Two upright plates form the frame of a rope-lifting unit inside a beam, holding a cylinder's bulkhead and a sheave pin apart. Positions count from the bulkhead's rear face and the cylinder's axis. The bulkhead has M6 threads at 6 mm, 24 mm above and below the axis. The 12 mm sheave pin is at 601 mm, and a rope guard with an M5 thread at 633 mm, 32 mm up. A block travels between the plates, its pin going from 108 to 508 mm. It rolls on an 18 mm wheel, 59 mm behind that pin and centred 4 mm below the axis. An 8 mm thick pawl of 12 mm hub radius swings on the pin in the plate's plane; its tip, 38 mm behind the pin and 13 mm up, rises 2.5 mm to catch the block anywhere on its way. Each plate takes 1.3 kN of steady compression and a 7 kN blow from the pawl. The beam leaves 42 mm above and below the axis.

One laser cut can make the frame, the wheel's track and the catch together. The plate is 5 mm thick, 80 mm high and 640 mm long, with a long slot through which wheel and pawl move.

The slot's lower edge, 13 mm under the axis, is the track. Its upper edge, 14 mm over the axis, carries 81 teeth of 5 mm pitch and 2 mm depth. Their steep flanks face the sheave pin, so the pawl is stopped only when the block runs toward the cylinder. The resting tip clears them by 1 mm.

The pawl bites about 1.5 mm deep on 5 mm of thickness: 7 kN on some 8 mm² is about 900 MPa. Mild steel would crush; 450 HB wear steel yields at about 1,200 MPa.

Strips of 24 and 27 mm remain above and below the slot. Even with hinged ends they buckle only at 4.6 kN, against 1.3 kN steady. The solid ends hold them nearly rigid, which raises that to about 18 kN; the upper strip alone, where the blow enters, bears about 8.6 kN.

The model, in CadQuery:

```python
"""Side plate."""

import math
import cadquery as cq

OUTER_ARM = 1155
LIFT, FALLS = 1600, 4
STROKE = LIFT // FALLS
CLEAR = {4: 4.5, 5: 5.5, 6: 6.6, 8: 9, 10: 11, 12: 13, 16: 17.5}
ROD_THREAD_L = 32
CYL_NOSE_L = 23
CYL_REAR = 30
CYL_CAP = 26
CYL_PISTON = 26
CYL_HEAD = 36
ROD_OUT = 4
CYL_FRONT = CYL_REAR + CYL_CAP + STROKE + CYL_PISTON + CYL_HEAD
BULKHEAD_T = 12
BULKHEAD_SIDE_Z = 24
PLATE_T = 5
PLATE_H = 80
PLATE_OVER = 39
PLATE_R = 8
SHEAVE_PITCH = 72
SHEAVE_D = 78
B6001 = (12, 28, 8)
KEEPER_GAP, KEEPER_FLATS = 2, 8  # half a rope between a sheave's rim and what keeps the rope in its groove
KEEPER_R, KEEPER_ANGLE = SHEAVE_D / 2 + KEEPER_GAP, 45
KEEPER_OUT = KEEPER_R + KEEPER_FLATS / 2
BLOCK_HEAD = 20
ROPE_WAY = 10
BLOCK_BACK = SHEAVE_D / 2 + ROPE_WAY + BLOCK_HEAD
BLOCK_NEAR = CYL_FRONT + CYL_NOSE_L + ROD_OUT + ROD_THREAD_L - BLOCK_HEAD + BLOCK_BACK  # at the top of the lift
NOSE_PIN_X = OUTER_ARM - SHEAVE_PITCH / 2
TRACK_Z = -13
PAWL_HUB_R = 12
PAWL_TIP = (-38, 13)
RACK_Z = 14
RACK_PITCH = 5
RACK_DEEP = 2
BOTH = (-1, 1)


def polar(r, angle):
    return r * math.cos(math.radians(angle)), r * math.sin(math.radians(angle))


BULKHEAD_X = CYL_FRONT + BULKHEAD_T / 2
KEEPER_AT = (cq.Vector(NOSE_PIN_X, 0) + cq.Vector(*polar(KEEPER_OUT, KEEPER_ANGLE))).toTuple()
RACK_FROM = BLOCK_NEAR + PAWL_TIP[0]


def side_plate_outline():
    """x along the beam, with the bulkhead's rear face at x = CYL_FRONT (518), y up from the cylinder's axis; the steep flanks of the rack face the sheave pin."""
    rear, front, top = BLOCK_NEAR - BLOCK_BACK - 4, BLOCK_NEAR + STROKE + PAWL_HUB_R + 6, RACK_Z + RACK_DEEP
    flanks = [RACK_FROM + n * RACK_PITCH for n in range(STROKE // RACK_PITCH + 1)]
    length = NOSE_PIN_X + PLATE_OVER - CYL_FRONT
    window = [(rear, TRACK_Z), (front, TRACK_Z), (front, RACK_Z),
              *[p for x in flanks[::-1] for p in ((x + RACK_PITCH, RACK_Z), (x, top))],
              (RACK_FROM, RACK_Z), (rear, RACK_Z), (rear, TRACK_Z)]
    s = (
        cq.Sketch()
        .push([(CYL_FRONT + length / 2, 0)])
        .rect(length, PLATE_H)
        .reset()
        .vertices()
        .fillet(PLATE_R)
        .reset()
        .polygon(window, mode="s")
    )
    for d, places in ((CLEAR[6], [(BULKHEAD_X, k * BULKHEAD_SIDE_Z) for k in BOTH]), (B6001[0] + 0.2, [(NOSE_PIN_X, 0)]), (CLEAR[5], [KEEPER_AT])):
        s = s.push(places).circle(d / 2, mode="s").reset()
    return s


outline = side_plate_outline()
thickness = PLATE_T

result = cq.Workplane("XY").placeSketch(outline).extrude(thickness)
```
